- Lets an undriven front wheel of a 590 kg sweeper (laden) turn on its fixed axle.
- Datum: the face against which the rim sits. Inward is toward the axle's middle.
- Rim: 5 mm plate, bore 72 mm, four 11 mm holes on a 100 mm circle, M10 × 16 bolts from outside.
- Axle: 30 mm journal with a shoulder 70 mm inward.
- Two sealed ball bearings, 30 × 62 × 16 mm, lie at 0 to 16 and 54 to 70 mm inward. A spacer on the axle holds their inner rings.
- Load: 3 kN down, 5 mm outside the datum, with 1 kN sideways at the tyre's 190 mm radius.
- Up to 112 rpm, in puddles and grit.
- 200 a year are needed.

Everything that must run true is round, so the hub is turned from C45 bar, then drilled and tapped.

- The barrel is 76 mm outside, which leaves 7 mm of wall round the 62 mm seats. The seats are 0.02 mm tight, because the outer rings turn under a load that stands still, and would creep if loose.
- Between them the bore narrows to 50 mm over 38 mm. This land locates both outer rings, and each bearing goes in from its own end.
- The flange is 124 mm across and 12 mm thick. The sideways force makes 190 N·m, up to 1.9 kN on each of the four bolts as it passes the top or bottom. Each M10 thread holds 11 mm of bolt, and no tip comes through.
- A 71.8 mm pilot, 4 mm long, centres the rim and stays below its 5 mm plate.

Seats are chamfered 0.5 mm for pressing. Powder coat protects the outside, but the pilot, the rim's face, the threads and the seats are masked: the coat would fill the pilot's 0.2 mm of play and creep under the wheel bolts.

The part in FreeCAD (millimetres):

```python
"""Wheel hub."""

from math import cos, radians, sin

import FreeCAD as App
import Part
from FreeCAD import Vector

WHEEL_PCD = 100
RIM_BORE = 72
WHEEL_BEARING = (30, 62, 16)
TIGHT = 0.02


def polar(r, angle, centre=(0, 0)):
    return (centre[0] + r * cos(radians(angle)), centre[1] + r * sin(radians(angle)))


def half_section(points):
    """A turned profile (radius, z), to revolve about Z."""
    spots = [Vector(r, 0, z) for r, z in points]
    return Part.Face(Part.makePolygon(spots + spots[:1]))


def circle_of(n, d, first=0, centre=(0, 0)):
    return [polar(d / 2, first + 360 * k / n, centre) for k in range(n)]


HUB_L = 70

_, seat, wide = WHEEL_BEARING
lead = 0.5
bore_r = (seat - 12) / 2
seat_r = (seat - TIGHT) / 2
pilot_r = (RIM_BORE - 0.2) / 2

# seats for two bearings, and a pilot for the rim
hub = half_section([
    (seat_r + lead, -HUB_L),
    (38 - lead, -HUB_L),
    (38, -HUB_L + lead),
    (38, -12),
    (62, -12),
    (62, 0),
    (pilot_r, 0),
    (pilot_r, 4 - lead),
    (pilot_r - lead, 4),
    (seat_r + lead, 4),
    (seat_r, 4 - lead),
    (seat_r, -wide),
    (bore_r, -wide),
    (bore_r, wide - HUB_L),
    (seat_r, wide - HUB_L),
    (seat_r, -HUB_L + lead),
]).revolve(Vector(0, 0, 0), Vector(0, 0, 1), 360)

holes = [Part.makeCylinder(10 / 2, 14, Vector(x, y, -13)) for x, y in circle_of(4, WHEEL_PCD, 45)]

result = hub.cut(holes)
Part.show(result)
```
